- Joins two truss poles to a telescope's front ring, and anchors one vane of the spider that holds the secondary mirror.
- Datum: the ring's underside, on the block's centreline, at radius 302 from the optical axis.
- The ring has two 9 mm holes, 36 either side, at radius 298.
- The poles end in 20 mm balls, centred 16 either side, 54 below the ring, at radius 302.
- A separate cap clamps the balls from outside. It starts 27.3 below the ring and 3.5 inside the balls' centres, with M6 screws 36 and 49 below the ring.
- The vane is drawn outward by an M5 x 45 screw, 19 below the ring, into a clevis that ends at radius 270.
- Light passes inside radius 262.
- The whole front end weighs about 10 kg; stiffness matters most.
- 240 a year.

With about 100 N shared among four blocks, strength is no issue. What counts is short, solid metal between ring, balls and vane, so each block is milled from 6061 bar, 92 mm wide and 63 mm long.

Next to the ring it is 40 mm thick. That part takes two M8 threads, with 6 mm of metal outside them, and the vane's screw, whose head is seated 6 mm below the outer face. The inner face is at radius 272, so 2 mm remain to the clevis for drawing the vane taut.

From 26.7 mm below the ring the block steps down to 26 mm thick and leaves the outer side to the cap. A ball mill sinks two sockets there, 6 mm deep, and the cap presses the balls into them. Two M6 threads lie between the sockets. The outline narrows toward the poles, where less metal is needed.

The part in build123d (millimetres):

```python
"""Front block. The origin is the brief's datum; y runs down from the ring toward the poles, z away from the optical axis."""

import math
from build123d import *

PITCH = {3: 0.5, 4: 0.7, 5: 0.8, 6: 1, 8: 1.25, 10: 1.5, 12: 1.75, 12.7: 1.954}
TAP_DRILL = {3: 2.5, 4: 3.3, 5: 4.2, 6: 5, 8: 6.8, 10: 8.5, 12: 10.2, 12.7: 10.8}
CLEARANCE = {3: 3.4, 4: 4.5, 5: 5.5, 6: 6.6, 8: 9, 10: 11, 12.7: 13.5}
COUNTERBORE = {3: 6.5, 4: 8, 5: 9.5, 6: 11, 8: 14, 10: 17, 12.7: 20}
BALL_R, BALL_AT, FRONT_NODE_STEP = 10, (16, 27), 27
NODE_OUTLINE = [(36, 0), (36, 6), (28, 27.5), (6, 36.4)]
NODE_FOOT = -30
NODE_SPLIT = -4
CAP_SCREWS = (9, 22)
RING_SCREW_X, RING_SCREW_Z, TENSION_Y, TENSION_SEAT = 36, -4, 19, 4
HIGH = (Align.CENTER, Align.CENTER, Align.MAX)


def above(points, z):
    return [Pos(x, y, z) for x, y in points]


def facing(point, way):
    return Plane(point, z_dir=way).location


def deeper(spots, depth):
    return [spot * Pos(0, 0, -depth) for spot in spots]


def holes(spots, d, depth, clear=0.5):
    with Locations(*deeper(spots, -clear)):
        Cylinder(d / 2, depth + clear, align=HIGH, mode=Mode.SUBTRACT)


def tapped(spots, m, reach):
    """Blind threads for screws that go in by reach."""
    depth = math.ceil(reach + 1.6 * PITCH[m])
    holes(spots, m, depth)
    holes(spots, TAP_DRILL[m], depth + 2 * PITCH[m])


def counterbored(spots, m, depth, sunk):
    holes(spots, CLEARANCE[m], depth)
    holes(spots, COUNTERBORE[m], sunk)


def corner(point):
    return min(vertices(), key=lambda v: math.hypot(v.X - point[0], v.Y - point[1]))


def outline(*points):
    """A polygon in the open sketch; a third number chamfers that corner."""
    Polygon(*[p[:2] for p in points], align=None)
    for p in points:
        if len(p) > 2:
            chamfer(corner(p), p[2])


def mirrored(half):
    return [*half, *[(-x, y) for x, y in reversed(half)]]


RING_THREADS = [facing((side * RING_SCREW_X, 0, RING_SCREW_Z), (0, -1, 0)) for side in (-1, 1)]


def balls(y=0):
    return [(side * BALL_AT[0], BALL_AT[1] + y, 0) for side in (-1, 1)]


def cap_screws(y=0):
    return [(0, s + y) for s in CAP_SCREWS]


def node_sketch(half):
    outline(*mirrored(half))
    fillet([v for v in vertices() if v.Y > 1], 2.5)


def ball_seats(y):
    """Two sockets for the poles' balls, and the threads of the cap that clamps them."""
    with Locations(*balls(y)):
        Sphere(BALL_R, rotation=(0, 0, 90), mode=Mode.SUBTRACT)
    tapped(above(cap_screws(y), NODE_SPLIT), 6, 13)


with BuildPart() as part:
    with BuildSketch(Plane.XY.offset(NODE_FOOT)):
        node_sketch([(46, 0), (46, FRONT_NODE_STEP), *[(x, y + FRONT_NODE_STEP) for x, y in NODE_OUTLINE[2:]]])
    extrude(amount=10 - NODE_FOOT)
    with Locations((0, FRONT_NODE_STEP - 0.3, NODE_SPLIT)):
        Box(100, 50, 20, align=(Align.CENTER, Align.MIN, Align.MIN), mode=Mode.SUBTRACT)
    ball_seats(FRONT_NODE_STEP)
    tapped(RING_THREADS, 8, 15)
    counterbored(above([(0, TENSION_Y)], 10), 5, 10 - NODE_FOOT, 10 - TENSION_SEAT)

result = part.part
```
